The generator of a small hydro set stands on four short legs. This ring joins the legs' feet and is the joint at which the generator parts from the turbine below. Heights are from that joint.

- The stool's ring below is 375 mm across, with a 268 mm bore at least 4 mm deep and eight M10 threads on 316 mm. Generator and turbine must line up each time they are put together.
- The legs are 31.75 mm thick and reach from radius 111 to 183 mm, 90° apart. Each stands 19.5° from the nearest thread on one side and 25.5° on the other. Their length can suit the ring.
- A coupling half 160 mm across is fitted from below through the ring, and turns inside it at up to 3,750 r/min.
- The whole set, up to 490 kg, hangs from the generator when lifted: allow 4.8 kN.
- Damp air; 100 needed a year.

A fitter will take this joint apart and must find the same alignment again, so the ring has a spigot 4 mm deep that drops into the stool. It's 267.88 mm across, which leaves 0.12 mm of play. Seat and spigot are cut after the legs have been welded on and stress relieved, because welding would move them.

The bore is a compromise. At 188 mm it passes the 160 mm coupling with 14 mm all round, and still leaves 17 mm of plate inside the legs for their welds. The outside matches the stool at 375 mm.

Outside the spigot the ring is 12 mm thick. In a lift each of the eight bolts pulls with 600 N, at most 52 mm from a leg's side. Over the 82 mm of width left beside a bolt hole, that gives 600 × 52 / (82 × 12² / 6) = 16 MPa.

The blank is S235 plate, plasma cut and turned, then painted. Seat and spigot are masked and greased instead, as 0.06 mm of paint round the spigot would take up all of its 0.12 mm of play. Besides the bolt holes there are four 11 mm holes on a 236 mm circle.

The model, in FreeCAD:

```python
"""Base ring."""

import FreeCAD as App
import Part
from FreeCAD import Vector

WELDED_PLAY = 0.12
STOOL_D, STOOL_BORE, STOOL_CIRCLE, STOOL_BOLTS, STOOL_SPIGOT = 375, 268, 316, 8, 4
STOOL_TOP = 510.5
POST_START = -111
STOOL_BOLT_START = POST_START + 180 / STOOL_BOLTS
BASE_TOP, BASE_BORE, BASE_HOLE_CIRCLE, BASE_HOLE_START = 522.5, 188, 236, 26
LEGS = 4
CLEAR = {4: 4.5, 5: 5.5, 6: 6.6, 8: 9, 10: 11, 12: 13.5, 16: 17.5}


def circle_of(count, d, z=0, start=0):
    """Places evenly round the shaft."""
    return [App.Rotation(Vector(0, 0, 1), start + 360 / count * k).multVec(Vector(d / 2, 0, z)) for k in range(count)]


def stool_ring(thickness, bore, spigot_d):
    """A ring's section, with a spigot under it."""
    r = (spigot_d - WELDED_PLAY) / 2
    points = [
        (bore / 2, -STOOL_SPIGOT),
        (r - 0.5, -STOOL_SPIGOT),
        (r, -STOOL_SPIGOT + 0.5),
        (r, 0),
        (STOOL_D / 2 - 1, 0),
        (STOOL_D / 2, 1),
        (STOOL_D / 2, thickness - 1),
        (STOOL_D / 2 - 1, thickness),
        (bore / 2, thickness),
    ]
    return Part.Face(Part.makePolygon([Vector(x, 0, z) for x, z in points + points[:1]]))


t = BASE_TOP - STOOL_TOP
ring = stool_ring(t, BASE_BORE, STOOL_BORE).revolve(Vector(0, 0, 0), Vector(0, 0, 1), 360)

places = circle_of(STOOL_BOLTS, STOOL_CIRCLE, -STOOL_SPIGOT - 1, STOOL_BOLT_START)
places += circle_of(LEGS, BASE_HOLE_CIRCLE, -STOOL_SPIGOT - 1, BASE_HOLE_START)
holes = [Part.makeCylinder(CLEAR[10] / 2, t + STOOL_SPIGOT + 2, place) for place in places]

result = ring.cut(holes)
Part.show(result)
```
